A robot's gripper hangs on a coupler by a headed stud. This sprung slider holds the stud, and a thumb on its end lets the gripper go; 40 a year.

Datum: the coupler's axis, with z = 0 at the arm's side and the gripper beyond z = 20; mm.
- The slider's bore is 12 across. It crosses the axis at z = 11 and runs out to the rim, at radius 36.5, falling by 5 degrees toward the arm.
- Stud, on the axis: head 7.8 across, z = 8.5 to 11.5; neck 5 across, z = 11.5 to 17.5. It enters from the gripper's side.
- A fixed 4 mm pin stands in the bore at radius 24, parallel to the axis, from z = 6 to 20.
- A spring, 11 across, pushes the slider outward with 15 N. Its inner end is 20 past the axis, and it is 12 long at rest.
- Stroke: 5, with 2 in reserve for wear.
- The gripper must sit without play. The stud pulls with up to 800 N.

The slider is a rod turned from C45 to 11.95 mm, and blackened. Its slots are milled in one holding, tilted by 5 degrees so that they lie true to the coupler.

A keyhole takes the stud. Pressed by 5 mm, the slider brings an 8.4 mm hole over the axis and the head passes. Released, a 5.2 mm slot closes round the neck. The face on which the head bears is parallel to the coupler while the slider moves at 5 degrees, so moving outward draws the stud in and takes up all play. At so small an angle, friction keeps a pull on the stud from driving it back.

The head bears on about 9.8 mm², so 800 N gives 82 MPa. A 4.1 mm slot round the pin stops the stroke at 5 mm and leaves 2 mm outward for wear. The end stands 6 mm out of the rim, so it can be pressed fully with 1 mm still showing.

The model, in CadQuery:

```python
"""Release button. z runs outward from the coupler's axis. The floor of the pocket for the stud's head is the wedge."""

import math

import cadquery as cq

CLOCK_D = 4
COUPLER_D = 73
COUPLER_END = 20
BUTTON_ROD, BUTTON_AT, BUTTON_PROUD = 12, 11, 6
WEDGE = 5
LATCH_TRAVEL = 5
LATCH_WEAR = 2
LATCH_X = 24
BUTTON_END = -8
DRAW_Z = 11.5
KEYHOLE = (8.4, 5.2)

TILT = math.radians(90 + WEDGE)
coupler = cq.Plane(
    origin=(BUTTON_AT * math.sin(TILT), 0, -BUTTON_AT * math.cos(TILT)),
    xDir=(math.cos(TILT), 0, math.sin(TILT)),
    normal=(-math.sin(TILT), 0, math.cos(TILT)),
)


def latch_slot(x, width, depth):
    """Room in the slider for what stands at x in the coupler, over its whole stroke."""
    return (
        cq.Workplane(coupler)
        .center(x + (LATCH_TRAVEL - LATCH_WEAR) / 2, 0)
        .slot2D(LATCH_TRAVEL + LATCH_WEAR + width, width)
        .extrude(depth)
    )


button = (
    cq.Workplane("XY", origin=(0, 0, BUTTON_END))
    .circle((BUTTON_ROD - 0.05) / 2)
    .extrude(COUPLER_D / 2 + BUTTON_PROUD - BUTTON_END)
    .faces("<Z").chamfer(0.3)
    .faces(">Z").chamfer(1)
)

result = (
    button
    .cut(latch_slot(0, KEYHOLE[0], DRAW_Z))
    .cut(latch_slot(0, KEYHOLE[1], COUPLER_END))
    .cut(latch_slot(LATCH_X, CLOCK_D + 0.1, COUPLER_END))
    .cut(cq.Workplane(coupler).center(LATCH_TRAVEL, 0).circle(KEYHOLE[0] / 2).extrude(COUPLER_END))
)
```
